- A grapple tine is a narrow box with a wide curved shell on its inside. This part props the shell's overhanging wing against the box; there is one on each side of a tine.
- Datum: the tine's middle plane. The box's flat side is 118 mm from it. The shell is 12 mm thick, its outer face has a radius of 307 mm, and its wing reaches 270 mm from the middle plane.
- Room on the box's side: 154 mm outward from the shell.
- Load: 12 kN on the wing's edge, from a heavy piece of scrap with jerks.
- Scrap slides past it and must not hook on it; water and dirt must run off.
- It stays on the tine for life.
- 1,200 a year.

Unpropped, the wing is a cantilever of 152 mm. The 12 kN bends it with 1.8 kNm, and over 200 mm of shell that is 380 MPa, right at the weld to the box. A prop that meets the wing 107 mm out leaves an overhang of 45 mm and about 110 MPa.

A flat rib would do that on one line only, and its edge would catch scrap. This gusset is half a pyramid. A ridge runs from the wing to a point 115 mm up the box's side, and two facets slope away from it. They spread the load over about 200 mm of shell and let scrap slide off.

It is laser-cut from 6 mm S355 and folded once, by 84 degrees on a 12 mm radius. The lower edges are cut to a shallow curve that follows the shell, so the weld gap stays even.

The model, in build123d:

```python
"""Gusset, drawn away from its place on the tine: one facet lies flat, its outer face at z = 0, and the other is folded up from it.
y runs along the ridge, from the wing at y = 0 to the box's side; x = 0 is the middle of the bend in the flat."""

from functools import cache
from math import asin, cos, degrees, radians, sin, tan
from build123d import *

SHELL_T = 12
SHELL_R = 295
GUSSET_SPAN = 19
GUSSET_OUT = 107
GUSSET_UP = 115
GUSSET_T = 6
GUSSET_R = 12


def plate(flat, thickness):
    with BuildPart() as piece:
        extrude(flat, thickness, dir=(0, 0, 1))
    return piece.part


def k_factor(radius, thickness):
    return 0.38 if radius <= thickness else 0.43 if radius <= 3 * thickness else 0.5


def allowance(angle, radius, thickness):
    """Length of flat that a bend on the brake takes."""
    return radians(angle) * (radius + k_factor(radius, thickness) * thickness)


def folded(flat, thickness, at, way, angle, radius):
    """The plate with all that lies beyond the bend line, toward way, folded up."""
    zone = allowance(angle, radius, thickness)
    start, end = at - way * zone / 2, at + way * zone / 2
    roll = Axis(start + Vector(0, 0, thickness + radius), way.cross(Vector(0, 0, 1)))
    blank = plate(flat, thickness)
    with BuildPart() as piece:
        add(blank.split(Plane(start, z_dir=way), Keep.BOTTOM))
        cut_face = blank.split(Plane(at, z_dir=way), Keep.BOTTOM).faces().sort_by(Axis(at, way))[-1]
        revolve(cut_face.translate(start - at), roll, angle)
        add(blank.split(Plane(end, z_dir=way), Keep.TOP).translate(start - end).rotate(roll, angle))
    return piece.part


GUSSET_RIDGE = Vector(GUSSET_UP, -GUSSET_OUT)            # x off the shell, y off the side, z along the tine
GUSSET_CORNER = Vector((SHELL_R + SHELL_T) * (cos(radians(GUSSET_SPAN)) - 1), -GUSSET_OUT, (SHELL_R + SHELL_T) * sin(radians(GUSSET_SPAN)))
GUSSET_ALONG = GUSSET_CORNER.dot(GUSSET_RIDGE.normalized())
GUSSET_FACET = GUSSET_CORNER - GUSSET_RIDGE.normalized() * GUSSET_ALONG
GUSSET_BEND = 180 - 2 * degrees(asin(GUSSET_FACET.normalized().Z))
GUSSET_SETBACK = GUSSET_R * tan(radians(GUSSET_BEND / 2))
GUSSET_ZONE = allowance(GUSSET_BEND, GUSSET_R, GUSSET_T)


def gusset_flat():
    share = GUSSET_SETBACK / GUSSET_FACET.length
    low = Vector(GUSSET_ZONE / 2, GUSSET_ALONG * share + 1.7)
    high = Vector(GUSSET_ZONE / 2, GUSSET_RIDGE.length - (GUSSET_RIDGE.length - GUSSET_ALONG) * share)
    point = Vector(GUSSET_ZONE / 2 + GUSSET_FACET.length - GUSSET_SETBACK, GUSSET_ALONG)
    with BuildSketch() as flat:
        with BuildLine():
            Polyline((0, high.Y), high, point)
            SagittaArc(point, low, -4.8)  # it follows the shell's curve
            Line(low, (0, low.Y))
            mirror(about=Plane.YZ)
        make_face()
        fillet(flat.vertices().group_by(Axis.X)[0] + flat.vertices().group_by(Axis.X)[-1], 4)
    return flat.sketch


@cache
def make_gusset():
    return folded(gusset_flat(), GUSSET_T, Vector(), Vector(1, 0), GUSSET_BEND, GUSSET_R)


result = make_gusset()
```
